- The disc to which users bolt arms and levers on an underwater servo.
- Datum: the end of the output shaft, z toward the case.
- Shaft, of 316 stainless steel: 25-tooth spline with 90° grooves, Ø5.94 over tips and Ø5.35 at the root, from z = 0 to 3.6, where the grooves run out. The shaft's end has an M3 thread for a cap screw with a 5.5 mm head.
- User's load: four M3 screws on a 15.5 mm circle, and a 12 mm centre opening.
- Behind it, a fixed plastic rim begins at z = 4.1. The user's bracket leaves a 24 mm opening round it.
- Torque 6 N·m at stall, both ways, without play. It must come off for seal changes.
- Sea water and sand, always wet.
- Needed: 600 a year.

Play is the enemy here, since the load reverses. The socket is 0.01 mm smaller in diameter than the spline, which makes it tight on flanks and tips, and the centre screw draws it on until its floor meets the shaft's end. That needs a blind socket, so the spline is broached into a Ø6.2 chip groove 0.6 mm wide.

The floor is a Ø11 boss, 0.8 mm thick, on the outer face; it fits inside the load's 12 mm opening. About 2.7 mm of spline engages fully. At stall, 2,110 N over 25 teeth × 2.7 × 0.245 mm gives about 130 MPa, which 316 bears. A 0.5 mm lead-in clears the run-out of the shaft's grooves.

The disc is turned from bar, Ø21.5 × 3.8 mm, which leaves 0.3 mm to the fixed rim. The four M3 threads are milled 3 mm deep, and only a Ø2.5 hole goes on through the last 0.8 mm. Threads right through would let too long a screw run into the rim and jam the output. Here it stops at the end of the thread: its point, with at most two pitches (1 mm) of unfinished thread, ends 4.0 mm deep, 0.1 mm short of the rim.

The shorter grip is enough. At stall, 6 N·m on a radius of 7.75 mm takes 1,290 N of clamping from each screw, at a friction of 0.15. A reach of 3 mm leaves at least 1.8 mm of full thread, or 15 mm² in shear: 86 MPa, where 316 yields at about 120.

The threads also take a puller. It presses on the head of the centre screw, backed out 3 mm, as the floor hides the shaft's end. The spline goes on with anti-seize paste: 316 galls on 316, and the disc would not come off.

The load's screws must reach no more than 3 mm into the disc, as an M3 × 6 does through a 3 mm arm. A longer one stops before its head clamps the arm, which stays loose.

The model, in build123d:

```python
"""Flange. The boss is the floor of its socket: the screw draws it along the tight spline, and clamps that floor on the end of the shaft."""

from build123d import *

LEAD_IN = 0.3
FLANGE_D = 21.5
FLANGE_THICK = 3.8
FLANGE_CHAMFER = 0.3
FLANGE_CIRCLE = 15.5
FLANGE_HOLES = 4
FLANGE_THREAD, FLANGE_MOUTH = 3, 3.3  # M3 for the user's load
FLANGE_THREAD_DEPTH, FLANGE_DRILL = 3, 2.5  # the thread stops short, so too long a screw can't reach the fixed rim
BOSS_D = 11
BOSS_HEIGHT = 0.8
M3_CLEAR = 3.2
SPLINE_TEETH = 25
SPLINE_D = 5.94
SPLINE_ROOT_D = 5.35
SOCKET_MINOR, SPLINE_TIGHT = 5.45, 0.01  # the flange is tight on flanks and tips, so it has no play
SOCKET_LEAD_IN = 0.5  # clears the run-out of the shaft's grooves
CHIP_ROOM_D, CHIP_ROOM_WIDTH = 6.2, 0.6  # the groove that the broach runs out in
UP, DOWN = (Align.CENTER, Align.CENTER, Align.MIN), (Align.CENTER, Align.CENTER, Align.MAX)


def level(z, down=False):
    """A work plane at depth z, with x and y as in the piece, but y reversed if down; a hole placed on it runs toward +z, or toward -z."""
    return Location((0, 0, z), (180, 0, 0) if down else (0, 0, 0))


def turned(outline):
    """A solid of revolution about z, from its half section as (diameter, z)."""
    with BuildPart() as solid:
        with BuildSketch(Plane.XZ):
            Polygon(*[(d / 2, z) for d, z in outline], align=None)
        revolve(axis=Axis.Z)
    return solid.part


def seat(d, depth, lead_in=LEAD_IN):
    """The room of a flat-bottomed bore along +z, with its lead-in."""
    return turned([(0, 0), (d + 2 * lead_in, 0), (d, lead_in), (d, depth), (0, depth)])


def serrated(major, root_d, minor=0):
    """The outline of the servo spline: the flanks of each groove meet square on root_d."""
    with BuildSketch() as outline:
        Circle(major / 2)
        with PolarLocations(root_d / 2, SPLINE_TEETH):
            Rectangle(1, 1, rotation=-45, align=Align.MIN, mode=Mode.SUBTRACT)
        if minor:
            Circle(minor / 2)
    return outline.sketch


def flange_socket():
    return serrated(SPLINE_D - SPLINE_TIGHT, SPLINE_ROOT_D - SPLINE_TIGHT, SOCKET_MINOR)


with BuildPart() as flange:
    Cylinder(FLANGE_D / 2, FLANGE_THICK, align=UP)
    chamfer(flange.edges().filter_by(GeomType.CIRCLE), FLANGE_CHAMFER)
    Cylinder(BOSS_D / 2, BOSS_HEIGHT, align=DOWN)
    Hole(M3_CLEAR / 2)
    Cylinder(CHIP_ROOM_D / 2, CHIP_ROOM_WIDTH, align=UP, mode=Mode.SUBTRACT)
    extrude(flange_socket(), amount=FLANGE_THICK, dir=(0, 0, 1), mode=Mode.SUBTRACT)
    with Locations(level(FLANGE_THICK, down=True)):
        Cone(SOCKET_MINOR / 2 + SOCKET_LEAD_IN, SOCKET_MINOR / 2 - SOCKET_LEAD_IN, 2 * SOCKET_LEAD_IN, align=UP, mode=Mode.SUBTRACT)
    with PolarLocations(FLANGE_CIRCLE / 2, FLANGE_HOLES):
        add(seat(FLANGE_THREAD, FLANGE_THREAD_DEPTH, (FLANGE_MOUTH - FLANGE_THREAD) / 2), mode=Mode.SUBTRACT)
        Cylinder(FLANGE_DRILL / 2, FLANGE_THICK, align=UP, mode=Mode.SUBTRACT)

result = flange.part
```
